A home battery's module holds two rows of sixteen cells in a steel case. This part lies under one row, carries it and insulates it from the floor.

- Cells: 148 mm across the row, 0.98 kg each. Their undersides must stand 6 mm above the earthed steel floor. The cells' lower edges are chamfered by 0.5 mm.
- Length: the cells and their pads take 446.5 mm between the insulating sheets at the row's ends; the part must not be longer.
- Those sheets are 0.5 mm thick, and fold round both sides of the end cells for 16 mm.
- The tray must also keep the cells in line sideways. It is put on from below, after the row has been pressed together.
- The next row stands 152 mm away, middle to middle.
- Load: 16 x 0.98 x 9.81 = 154 N at rest, and four times that when a module is set down hard.
- Flame class V0; 80,000 a year.

Six millimetres of solid plastic would take about 400 cm³ and sink as it cools. I mould a 2 mm floor with ribs 4 mm high under it, which needs less than half of that. The material is flame-retardant PC-ABS.

The ribs are 1.4 mm thick and form 8 x 4 pockets. Their feet cover about 4,900 mm², so a hard landing presses them with 616 / 4,900 = 0.13 MPa. Strength is no issue.

Two lips, 10 mm high and 1.5 mm thick at the foot, hold the cells sideways with 0.2 mm of play. The width becomes 148 + 2 x (0.2 + 1.5) = 151.4 mm, which leaves 0.6 mm to the next row's tray. The lips' inner faces lean back by 1°, which releases them from the mould and leads the cells in.

Both lips stop 16 mm short of the tray's ends. The folded sheets are 0.5 mm thick there and would not fit into 0.2 mm of play. The cells are glued to the floor.

The tray is 444.5 mm long, which leaves 1 mm to the sheet at each end. Moulding can add about 0.9 mm, and from 20 to 55 °C the plastic grows by 444.5 x 0.00007 x 35 = 1.1 mm. At worst that makes 444.5 + 0.9 + 1.1 = 446.5 mm, which just fits; a tray that filled the room from the start would be 2 mm too long. The end cells reach 1 mm beyond the floor, and half of that is their chamfer.

The part in FreeCAD (millimetres):

```python
"""Cell tray. The cells stand on z = 0; a grid of ribs holds them clear of the steel floor."""

import math
import FreeCAD as App
import Part
from FreeCAD import Vector

DRAFT = 1
ROOT_R = 0.6
CELL_L = 148
CELL_T = 26.5
CELLS = 16
PAD_T = 1.5
FILM_T = 0.5
END_WING = 16
CELL_PITCH = CELL_T + PAD_T
ROW_L = CELLS * CELL_PITCH - PAD_T + 2 * FILM_T
TRAY_H, TRAY_LIP, TRAY_POCKETS, HOLDER_T, HOLDER_SIDE, HOLDER_PLAY = 6, 10, (8, 4), 2, 1.5, 0.2
END_PLAY = 1  # at each end, for moulding tolerance and growth with heat
HOLDER_L, HOLDER_W = ROW_L - 2 * (FILM_T + END_PLAY), CELL_L + 2 * (HOLDER_PLAY + HOLDER_SIDE)
RIB_T = 1.4


def plate(z, w, h, r=0):
    """A centred rectangular wire at height z, with corner radius r."""
    x, y = w / 2 - r, h / 2 - r
    corners = [Vector(x, y, z), Vector(-x, y, z), Vector(-x, -y, z), Vector(x, -y, z)]
    if not r:
        return Part.makePolygon(corners + corners[:1])
    arcs = []
    for i, c in enumerate(corners):
        angles = [math.radians(90 * i + a) for a in (0, 45, 90)]
        arcs.append([c + Vector(r * math.cos(a), r * math.sin(a), 0) for a in angles])
    edges = []
    for arc, following in zip(arcs, arcs[1:] + arcs[:1]):
        edges.append(Part.Arc(*arc).toShape())
        edges.append(Part.LineSegment(arc[2], following[0]).toShape())
    return Part.Wire(edges)


def drafted(z, w, h, height, r=0):
    """A plate that narrows by the draft from z to z + height."""
    inset = abs(height) * math.tan(math.radians(DRAFT))
    end = plate(z + height, w - 2 * inset, h - 2 * inset, r - inset if r else 0)
    return Part.makeLoft([plate(z, w, h, r), end], True, True)


def hollow(z, w, h, r, depth):
    """What a mould's core leaves free: drafted, with a radius round its floor."""
    core = drafted(z, w, h, depth, r)
    rim = [e for e in core.Edges if abs(e.CenterOfMass.z - (z + depth)) < 1e-4]
    return core.makeFillet(ROOT_R, rim)


def holder_channel(z, height, short=END_WING):
    """A floor with two drafted walls along it, which take the cells between them and stop short of its ends."""
    foot = CELL_L / 2 + HOLDER_PLAY
    lip = foot + height * math.tan(math.radians(DRAFT))
    walls = drafted(z, HOLDER_L - 2 * short, HOLDER_W, height)
    floor = Part.makeBox(HOLDER_L, HOLDER_W, HOLDER_T, Vector(-HOLDER_L / 2, -HOLDER_W / 2, z - HOLDER_T))

    points = [(-lip, z + height), (-foot, z), (foot, z), (lip, z + height)]
    profile = Part.makePolygon([Vector(-HOLDER_L, u, v) for u, v in points + points[:1]])
    space = Part.Face(profile).extrude(Vector(2 * HOLDER_L, 0, 0))
    roots = [e for e in space.Edges if e.BoundBox.XLength > HOLDER_L and abs(e.CenterOfMass.z - z) < 1e-4]
    space = space.makeFillet(ROOT_R, roots)
    return floor.fuse(walls).removeSplitter().cut(space).removeSplitter()


pitch = [(size - RIB_T) / count for size, count in zip((HOLDER_L, HOLDER_W), TRAY_POCKETS)]
pocket = hollow(-TRAY_H, pitch[0] - RIB_T, pitch[1] - RIB_T, 1, TRAY_H - HOLDER_T)
pockets = [
    pocket.translated(Vector((i - (TRAY_POCKETS[0] - 1) / 2) * pitch[0], (j - (TRAY_POCKETS[1] - 1) / 2) * pitch[1], 0))
    for i in range(TRAY_POCKETS[0])
    for j in range(TRAY_POCKETS[1])
]

tray = holder_channel(0, TRAY_LIP)
tray = tray.fuse(drafted(-HOLDER_T, HOLDER_L, HOLDER_W, HOLDER_T - TRAY_H)).removeSplitter()
tray = tray.cut(pockets)

result = tray.removeSplitter()
Part.show(result)
```
